The cap closes the top of a glue valve's air cylinder and carries the screw that sets the piston's upper stop. Zero is the barrel's top face; up is positive, in mm.

- Barrel: bore 20, ring 17.5 x 1.5. The piston rises to -4.5.
- Stop screw, put in from below: collar 9.95 across and 8 long, with a 7.5 x 1.5 ring, then M8 x 0.75. The collar's top moves from 0.5 to 3.5, where the cap must stop it.
- A lock nut's 13 mm hub bears on the top at 11.
- Four M3 x 50 tie screws, heads 5.5 x 3, on an 18 square. They need 4.5 of thread in a block whose face is at -40.
- A front M5 fitting feeds air to the piston's top.

Air reaches 7 kgf/cm²; the piston pushes the screw up with 240 N. Outside: 26 square, corners turned to 32.5. Light; 1,500 a year.

I turn the cap from square 6061-T6 bar, from both ends, then drill and anodise it.

The spigot is 19.95 mm across and ends at -4, so 0.5 mm always stays open above the piston for air. The collar's bore is 10 mm and ends at 3.5, which stops the screw and makes it captive. Above it are 7.5 mm of M8 thread for the 240 N.

The M5 port sits at height 6. A 2 mm duct, 7 mm off centre, leads down from it through the spigot, between the collar's bore and the ring groove.

The screw length puts the head seats at 50 − 40 − 4.5 = 5.5 mm, so the counterbores are 5.5 mm deep and the heads lie below the top. They are only 6 mm wide, because the turned corner is then just 0.5 mm away.

The model, in build123d:

```python
"""Cap."""

from math import radians, tan
from build123d import *

M5 = (5, 0.8, 4.2)
M8F = (8, 0.75, 7.25)
edge = 0.2  # broken edges and seams
lead = 0.3  # lead-in on spigots, bores and shaft ends
seal_lead, seal_flare = 1.2, 0.5  # lead-in of a bore that an O-ring is pushed into: its length, and how far it opens a side
drill_angle = 140
pilot_play = 0.05  # a spigot in its register, on diameter
side = 26
corner_d = 32.5
flange_t = 6.5
body_l = 33.5
spacer_l = 10
barrel_l = 30
cap_l = 11
body_at = flange_t
spacer_at = body_at + body_l
barrel_at = spacer_at + spacer_l
cap_at = barrel_at + barrel_l
groove_w, groove_h = 2, 1.2  # radial groove for a 1.5 cord
opening = 1.5  # down until the stop washer lands
suck_back = 2  # up to the stop screw, as it is set
adjust = 1.5  # of the stop screw each way, for 0.5 to 3.5 mm of suck-back
stroke = opening + suck_back
bore = 20
spigot_l, spigot_land = 4, 1.2
tie_pitch, tie_hole_d = 18, 3.4
tie_cbore_d = 6
tie_cbore_h = 5.5
spring_pilot_l = 1.5
spacer_top = spacer_l + spigot_l + spring_pilot_l
port_mouth_d = 5.1
open_port_z = 6  # on the cap
port_thread_l, port_drill_l = 5.5, 7
duct_d, duct_r = 2, 7
piston_h = 5
hub_l = 9
pad_t = 1
piston_l = hub_l + piston_h
pad_at = spacer_at + spacer_top + stroke
piston_at = pad_at + pad_t
collar_d = 10
collar_l = 8
screw_at = piston_at + piston_l
collar_roof = screw_at + collar_l + adjust - cap_at  # on the cap


def point(d):
    """Length of a drill's point."""
    return d / 2 / tan(radians(drill_angle / 2))


def half_section(*corners):
    """Sketch to revolve about Z, through corners given as (diameter, z)."""
    with BuildSketch(Plane.XZ) as section:
        with BuildLine():
            Polyline([(d / 2, z) for d, z in corners], close=True)
        make_face()
    return section.sketch


def square_block(length):
    """A length of the square section with turned corners and broken ends."""
    with BuildPart() as block:
        with BuildSketch():
            Rectangle(side, side)
            Circle(corner_d / 2, mode=Mode.INTERSECT)
        extrude(amount=length)
        chamfer(block.faces().filter_by(Plane.XY).edges(), edge)
    return block.part


def tapped_hole(thread, depth, drilled, mouth=None):
    """A countersunk tapped hole that runs down from z = 0 and ends in the drill's point."""
    major, _, core = thread
    mouth = mouth or major + 2 * edge
    with BuildPart() as hole:
        revolve(half_section((0, 0), (mouth, 0), (major, (major - mouth) / 2), (major, -depth), (core, -depth),
                             (core, -drilled), (0, -drilled - point(core))), Axis.Z)
    return hole.part


def port_face(z):
    return Plane((0, -side / 2, z), x_dir=(1, 0, 0), z_dir=(0, -1, 0))


def spigot_section(into, z, way):
    """Outline of a spigot with its ring groove for a bore of that size, from a face at z, upward (1) or downward (-1)."""
    d, root = into - pilot_play, into - 2 * groove_h
    steps = [(0, 0), (d, 0), (d, spigot_land), (root, spigot_land), (root, spigot_land + groove_w),
             (d, spigot_land + groove_w), (d, spigot_l - lead), (d - 2 * lead, spigot_l), (0, spigot_l)]
    return half_section(*[(across, z + way * along) for across, along in steps])


with BuildPart() as cap:
    add(square_block(cap_l))
    revolve(spigot_section(bore, 0, -1), Axis.Z)
    # bore for the stop screw's collar, and its thread
    revolve(half_section((0, -spigot_l), (collar_d + 2 * seal_flare, -spigot_l), (collar_d, seal_lead - spigot_l), (collar_d, collar_roof), (M8F[0], collar_roof),
                         (M8F[0], cap_l - edge), (M8F[0] + 2 * edge, cap_l), (0, cap_l)), Axis.Z, mode=Mode.SUBTRACT)
    # opening air port, M5
    with Locations(port_face(open_port_z)):
        add(tapped_hole(M5, port_thread_l, port_drill_l, port_mouth_d), mode=Mode.SUBTRACT)
    # duct from the port to the top of the piston
    with BuildSketch(Plane.XY.offset(-spigot_l)), Locations((0, -duct_r)):
        Circle(duct_d / 2)
    extrude(amount=spigot_l + open_port_z, mode=Mode.SUBTRACT)
    with Locations((0, 0, cap_l)), GridLocations(tie_pitch, tie_pitch, 2, 2):
        CounterBoreHole(tie_hole_d / 2, tie_cbore_d / 2, tie_cbore_h)

result = cap.part
```
